Design the carrier that holds a ceramic ferrule and lets it float on a spring inside a fibre-optic plug. Measured back from the ferrule's tip, the ferrule is 1.249 mm in diameter and 6.5 long with its first 4.95 free; the plug's seat, a cone of 25° half-angle, is 2.1 across at 5.27 and leads into a hexagonal guide 2.9 across flats, with its corners rounded to 3.25 across, the spring (1.7 bore, up to 6.5 N) bears at 7.1, and a stop waits at 8.1. From behind comes a 0.9 mm buffered fibre, to be bonded with epoxy, inside a flexible tube of 1.2 bore and 0.15 wall that must stay attached; a million are needed each year.

A hexagonal guide suggests hexagon bar, so I turn this from 2.7 mm brass C360 and nickel-plate it. The flats then need no milling, and they leave 0.1 mm a side. The corners, 3.12 mm across, meet the guide's rounded ones sooner, so the part can float 0.07 mm a side.

The front cone starts at 1.8 mm and matches the seat. The flange is 2.15 mm long, which puts its back at the spring, 1 mm short of the stop. The front pocket is reamed to 1.235 mm, 0.014 tight on the ferrule, and is 1.55 mm deep to leave 4.95 free.

Behind the flange, a 1.65 mm tail centres the spring. A 1.3 mm spigot, 1.4 long, stretches the flexible tube by 0.1 so that it grips. The 1.0 mm bore gives the buffer 0.05 a side for epoxy over 3.4 mm, and a 1.2 mm funnel leads it in.

CAD program (FreeCAD, mm):

```python
"""Barrel. x runs back from its front face, which lies 4.95 behind the ferrule's tip."""

import math

import FreeCAD as App
import Part
from FreeCAD import Vector

FERRULE_OUT = 4.95
FERRULE_LEN = 6.5
CONE_D, CONE_ANGLE, FLANGE_AF, FLANGE_LEN = 1.8, 25, 2.7, 2.15
TAIL_D, TAIL_LEN, SPIGOT_D, SPIGOT_LEN = 1.65, 1.4, 1.3, 1.4
POCKET_D, POCKET_DEPTH = 1.235, FERRULE_LEN - FERRULE_OUT  # reamed; the ferrule is pressed in to its length
BUFFER_HOLE, FUNNEL_D = 1, 1.2  # the buffer is potted in the barrel right up to the ferrule

X = Vector(1, 0, 0)
tail_end = FLANGE_LEN + TAIL_LEN
back = tail_end + SPIGOT_LEN

cone_back_r = CONE_D / 2 + FLANGE_LEN * math.tan(math.radians(CONE_ANGLE))
cone = Part.makeCone(CONE_D / 2, cone_back_r, FLANGE_LEN, Vector(0, 0, 0), X)

corner_r = FLANGE_AF / 2 / math.cos(math.pi / 6)
corners = [
    Vector(0, corner_r * math.cos(i * math.pi / 3), corner_r * math.sin(i * math.pi / 3))
    for i in range(6)
]
hexagon = Part.Face(Part.makePolygon(corners + corners[:1]))
flange = hexagon.extrude(X * FLANGE_LEN).common(cone)

tail = Part.makeCylinder(TAIL_D / 2, TAIL_LEN, Vector(FLANGE_LEN, 0, 0), X)
spigot = Part.makeCylinder(SPIGOT_D / 2, SPIGOT_LEN, Vector(tail_end, 0, 0), X)

pocket = Part.makeCylinder(POCKET_D / 2, POCKET_DEPTH, Vector(0, 0, 0), X)
buffer_hole = Part.makeCylinder(BUFFER_HOLE / 2, back, Vector(0, 0, 0), X)
funnel_depth = FUNNEL_D / 2  # 90 degree countersink
funnel = Part.makeCone(0, FUNNEL_D / 2, funnel_depth, Vector(back - funnel_depth, 0, 0), X)

barrel = flange.fuse(tail).fuse(spigot)
barrel = barrel.cut(pocket).cut(buffer_hole).cut(funnel).removeSplitter()

result = barrel
Part.show(result)
```
